The front of a fan's guard is built from wires that run from a central disc out over the rim. Design one of four equal pieces, set at 90 degrees, that do most of this. Heights are forward of the rear ring. Three rings of 3.8 mm wire form the rim: 207.5 mm radius at 0, 216.5 at 31 and 204.5 at 60. Each piece is welded to all three from outside, and to the back of a 48 mm disc at 70.6 mm. The blades sweep up to 55 mm. The four must not cross one another, and the guard gets knocked and pulled off for cleaning. That makes 120,000 pieces a year.

Bending one wire out and back gives two guard wires with a single closed end at the middle, so no cut ends lie behind the disc. I use 3.2 mm drawn S355, which welds well and springs back from knocks; paint follows welding.

The closed end is a tight bend of 6 mm radius near the axis, well inside the disc's edge. From there the legs spread, then run parallel, 46 mm either side of the centre line. At that spacing the four pieces lie in one plane without crossing.

The face lies 69 mm forward, so the wire just meets the disc's back and stays about 12 mm clear of the blades. At the rim each leg bends at 24 mm radius and touches all three rings from outside, which resistance welding needs. The ends stop 3.5 mm behind the rear ring's centre.

These pieces alone don't keep hands off the blades: the gap between a piece's two legs is 89 mm wide, and the blades turn 12 mm behind it. They are so near that a finger put through even a 12 mm gap would still reach them. I therefore ask the guard's designer for 28 hoops of the same 3.2 mm wire, welded to the inside of the legs: 21 behind the face, from 28 to 190 mm radius in steps of 8.1 mm, one of 197.5 mm inside the bend at the rim, and three spread evenly in each of the two spaces between the rim's rings. That leaves 8.1 - 3.2 = 4.9 mm between the hoops on the face, and about 5 mm round the rim. The legs lie flat at one height out to 190 mm radius, so the face hoops rest against all eight, 9 mm clear of the blades. The hoops add 1.5 kg and cover two fifths of the face, which costs some air, but the guard mustn't be made without them.

The model, in OpenSCAD:

```openscad
// Hairpin. z runs forward along the fan's axis; the rear ring lies at z = 43, so a height forward of it is z - 43.

$fn = 96;
BEND_FN = 360; // steps per full turn along a bend, fine enough for the widest

WIRE_D = 3.2;
RING_D = 3.8;
WELD_SINK = 0.04;
FRONT_RING = [204.5, 103];
MIDDLE_RING = [216.5, 74];
REAR_RING = [207.5, 43];
FACE_Z = 112; // flat out to the rim's bend, for the hoops welded behind it
HAIRPIN_HALF = 46;
RIM_BEND = 24;

function unit(v) = v / norm(v);
function xyz(c) = [c[0], c[1], c[2]];

// Straights and arcs through corners [x, y, z, bend radius], as a list of [point, direction]; the two ends have no radius.
function wire_path(corners) =
    let (points = [for (c = corners) xyz(c)], last = len(points) - 1)
    concat(
        [[points[0], unit(points[1] - points[0])]],
        [for (i = [1 : last - 1])
            let (
                radius = corners[i][3],
                inward = unit(points[i] - points[i - 1]),
                outward = unit(points[i + 1] - points[i]),
                turn = acos(inward * outward),
                bend_start = points[i] - inward * radius * tan(turn / 2),
                to_centre = unit(outward - inward * cos(turn)),
                steps = ceil(turn * BEND_FN / 360)
            )
            for (k = [0 : steps])
                let (a = turn * k / steps)
                [
                    bend_start + radius * (sin(a) * inward + (1 - cos(a)) * to_centre),
                    cos(a) * inward + sin(a) * to_centre
                ]
        ],
        [[points[last], unit(points[last] - points[last - 1])]]
    );

function mirrored(half, middle = []) = concat(
    [for (i = [len(half) - 1 : -1 : 0]) [-half[i][0], half[i][1], half[i][2], half[i][3]]],
    middle,
    half
);

// Corners [distance out, z] of a wire that runs offset from the axis, leaves the face, and touches the three rim rings from outside.
function over_rim(offset, face_z) =
    let (
        touch = (WIRE_D + RING_D) / 2 - WELD_SINK,
        // each line is [a, b, c], with a * out + b * z = c
        lines = concat(
            [[0, 1, face_z]],
            [for (rim = [[FRONT_RING, 50], [MIDDLE_RING, 0], [REAR_RING, -22]])
                let (
                    radius = rim[0][0],
                    z = rim[0][1],
                    out = sqrt(pow(radius, 2) - pow(offset, 2)),
                    a = cos(rim[1]),
                    b = sin(rim[1])
                )
                [a, b, a * out + b * z + touch * norm([a * radius / out, b])]
            ],
            [[0, 1, REAR_RING[1] - 3.5]]
        )
    )
    [for (i = [0 : len(lines) - 2])
        let (
            m = lines[i],
            n = lines[i + 1],
            det = m[0] * n[1] - m[1] * n[0]
        )
        [(m[2] * n[1] - m[1] * n[2]) / det, (m[0] * n[2] - m[2] * n[0]) / det]
    ];

// Turns side, square to the direction from, along with the wire into the direction to.
function carried(side, from, to) = side - (from + to) * (side * to) / (1 + from * to);

// Round wire of diameter d through the corners, cut square at both ends.
module wire(corners, d) {
    path = wire_path(corners);
    count = len(path);
    sides = [
        for (
            i = 0, side = unit(cross(path[0][1], [1, 0, 0]));
            i < count;
            side = i + 1 < count ? carried(side, path[i][1], path[i + 1][1]) : side, i = i + 1
        ) side
    ];
    skin = [
        for (i = [0 : count - 1])
            let (across = cross(path[i][1], sides[i]))
            for (j = [0 : $fn - 1])
                let (a = 360 * j / $fn)
                path[i][0] + d / 2 * (cos(a) * sides[i] + sin(a) * across)
    ];
    faces = concat(
        [[for (j = [0 : $fn - 1]) j]],
        [for (i = [0 : count - 2], j = [0 : $fn - 1])
            let (k = (j + 1) % $fn)
            [i * $fn + j, (i + 1) * $fn + j, (i + 1) * $fn + k, i * $fn + k]
        ],
        [[for (j = [$fn - 1 : -1 : 0]) (count - 1) * $fn + j]]
    );
    polyhedron(points = skin, faces = faces, convexity = 6);
}

HAIRPIN = mirrored(
    concat(
        [[HAIRPIN_HALF, 65, FACE_Z, 150]],
        [for (c = over_rim(HAIRPIN_HALF, FACE_Z)) [HAIRPIN_HALF, c[0], c[1], RIM_BEND]]
    ),
    [[0, 14, FACE_Z, 6]]
);

wire(HAIRPIN, WIRE_D);
```
